Design the insulator that caps the front end of a motor's twelve wound teeth, between coils and steel. We build 20,000 motors a year, and each takes one.

Datum: the axis and the stack's end face, z outward. The teeth stand every 30°, 2.6 mm wide, from 10.6 to 16 mm out; the ring that joins them has a 19.6 mm bore, in which a 19.0 mm rotor turns. Slot liners 0.125 mm thick stand 1.5 mm out of the stack along both flanks of each tooth. A flyer winds 80 turns of 0.25 mm wire on each tooth from outside; the end turns build up 1.3 mm near the bore and 2.0 mm at the outside. A steel yoke with flats 16 mm out is then pushed over this end.

Casting resin covers everything up to z = 4.4. The winding reaches 115 °C.

One ring for all twelve teeth goes on in a single move and holds itself in line. PPS-GF40 bears the winding's heat and flows into thin walls, so the ring is injection moulded.

A collar 3.6 mm high and at least 0.75 mm thick keeps wire out of the bore. From it, a spoke runs out along each tooth, 2.5 mm wide, to stand between the liners' cuffs. It is 1.9 mm high, with 0.4 mm radii where the wire bends.

Each spoke ends in a wing that holds the coil's outer turns. These reach z = 1.9 + 2.0 = 3.9, and the wing reaches 4.0, under the resin. It widens to 7.2 mm only above z = 1.6, so it passes over the cuffs; the mould parts there as well. About 0.9 mm stays open between wings for the wire.

The wings end 15.92 mm out, 0.08 mm inside the yoke's flats, and a chamfer on each leads the yoke on.

Without draft, so stiff a ring would drag in the mould. Every wall along its pull therefore leans 0.5°, taken off the ring so that no fit gets tighter. The outer walls lean both ways from the parting, which drops to z = 1.5 round the spokes, where their radii start. The spokes are thus 2.47 mm wide at the foot, which helps them in between the cuffs. The most is 3.6 x tan 0.5° = 0.03 mm, in the bore, which widens away from the stack; the collar loses 0.02 mm more outside, and its rim is 0.75 mm thick.

The model, in CadQuery:

```python
"""Bobbin. Caps one end of all teeth, from the face of the stack at z = 0; its spokes stand between the liners' cuffs, and its wings over them."""

import math

import cadquery as cq

LEAD_IN = 0.3
SLOTS = 12
STATOR_BORE = 19.6
TIP_X = 10.6
YOKE_X = 16.0
SLOT_ANGLE = 360 / SLOTS
LINER_T = 0.125
BOBBIN_WALL, BOBBIN_PLAY, BOBBIN_END, BOBBIN_COLLAR = 0.8, 0.08, 4.0, 3.6
SPOKE_W, SPOKE_H, SPOKE_R, WING_W, WING_Z = 2.5, 1.9, 0.4, 7.2, 1.6
DRAFT, LEAN = 0.5, 0.00873  # in degrees, and as the lean of a wall over each mm of the mould's pull
COIL_X = (TIP_X + LINER_T + 0.05, YOKE_X - BOBBIN_PLAY - BOBBIN_WALL)


def slot_polygon(x):
    """The polygon that has a side across each tooth at x."""
    radius = x / math.cos(math.radians(SLOT_ANGLE / 2))
    angles = [math.radians((i + 0.5) * SLOT_ANGLE) for i in range(SLOTS)]
    return [(radius * math.cos(a), radius * math.sin(a)) for a in angles]


def drafted(width, start, end):
    """Corners of a section that has its full width at the height start, and is drafted inward from there to end."""
    wide, narrow = width / 2, width / 2 - LEAN * abs(end - start)
    return [(-wide, start), (wide, start), (narrow, end), (-narrow, end)]


inner, outer = COIL_X[1], COIL_X[1] + BOBBIN_WALL
low, rim, high = -LEAD_IN, BOBBIN_END - LEAD_IN, BOBBIN_END + LEAD_IN
back = lambda z: LEAN * abs(z - SPOKE_H + SPOKE_R)  # how far the wing's faces lean back at z, from the parting round the spoke

wing_plane = cq.Workplane("YZ", origin=(inner - LEAD_IN, 0, 0))  # over-long at both ends
wing_length = BOBBIN_WALL + 2 * LEAD_IN
foot = wing_plane.polyline(drafted(SPOKE_W, WING_Z, 0)).close().extrude(wing_length)
wing = (
    wing_plane.polyline(drafted(WING_W, WING_Z, BOBBIN_END)).close().extrude(wing_length)
    .edges("|X and >Z").fillet(BOBBIN_WALL)
    .union(foot)
)
# trims the ends to their draft, with a chamfer that leads the yoke in
trim = (
    cq.Workplane("XZ")
    .polyline([
        (inner + back(low), low), (outer - back(low), low), (outer, SPOKE_H - SPOKE_R),
        (outer - back(rim), rim), (outer - back(rim) - 2 * LEAD_IN, high),
        (inner + back(high), high), (inner, SPOKE_H - SPOKE_R),
    ])
    .close()
    .extrude(WING_W, both=True)
)
spoke = (
    cq.Workplane("YZ", origin=(TIP_X - BOBBIN_WALL / 2, 0, 0))
    .polyline(drafted(SPOKE_W, SPOKE_H, 0)).close()
    .extrude(COIL_X[1] - TIP_X + BOBBIN_WALL)  # ends inside the wing
    .edges("|X and >Z").fillet(SPOKE_R)
)
tooth_cap = wing.intersect(trim).union(spoke)

# the collar is widest at the parting
parting = cq.Workplane("XY", origin=(0, 0, WING_Z))
bobbin = parting.polyline(slot_polygon(TIP_X)).close().extrude(-WING_Z, taper=DRAFT).union(
    parting.polyline(slot_polygon(TIP_X)).close().extrude(BOBBIN_COLLAR - WING_Z, taper=DRAFT)
)
bore = cq.Solid.makeCone(STATOR_BORE / 2, STATOR_BORE / 2 + LEAN * BOBBIN_COLLAR, BOBBIN_COLLAR)
bobbin = bobbin.cut(cq.Workplane(obj=bore))
for i in range(SLOTS):
    bobbin = bobbin.union(tooth_cap.rotate((0, 0, 0), (0, 0, 1), i * SLOT_ANGLE))

result = bobbin
```
